The battery of a patrol robot must not rattle or creep on its metal carrier when the wheels cross joints in the floor. We need something between the two.

The pack is 172 × 310 mm with 8 mm corners and weighs 8.5 kg. It stands centred on a flat floor between side walls 173 mm apart. That floor has a central opening of 112 × 260 mm with 15 mm corners. Two straps pull the pack down until 2 mm is left between pack and floor; their uprights stand 155.5 mm in front of and behind the middle. The piece stays on the carrier when the pack is changed. Expect dust and 40 °C. We build 150 robots a year, with one in each.

A rigid shim would leave the pack loose as soon as the straps settle, so I use foam, 3 mm thick. The straps squeeze it to 2 mm, and that third keeps them tight.

It is laser-cut from sheet, which needs no tool, and bonded to the carrier. The outline is 158 × 302 mm with 6 mm corners. That keeps it 7 mm inside the pack's long sides and 4 mm inside its ends, so the squeezed foam has room to spread and stays clear of the strap uprights.

The middle is cut out to match the carrier's opening, since foam there would carry nothing. What remains is a frame 23 mm wide along the sides and 21 mm at the ends. The pack's own weight presses on it with 83 N over about 18,800 mm², or 4.4 kPa; the rest of the squeeze comes from the straps.

CAD program (build123d, mm):

```python
"""Battery pad."""

from build123d import *

BATTERY_W = 172
BATTERY_L = 310
PAD_T = 3
CUT = Mode.SUBTRACT


def block(x, y, z, r=0, mode=Mode.ADD):
    """A box between two values on each axis, its upright edges rounded."""
    with BuildSketch(Plane.XY.offset(z[0])) as plan:
        with Locations((sum(x) / 2, sum(y) / 2)):
            RectangleRounded(x[1] - x[0], y[1] - y[0], r) if r else Rectangle(x[1] - x[0], y[1] - y[0])
    extrude(plan.sketch, amount=z[1] - z[0], mode=mode)


def span(width, middle=0):
    return middle - width / 2, middle + width / 2


with BuildPart() as pad:
    block(span(BATTERY_W - 14), span(BATTERY_L - 8), (0, PAD_T), 6)
    block(span(BATTERY_W - 60), span(BATTERY_L - 50), (0, PAD_T), 15, CUT)

result = pad.part
```
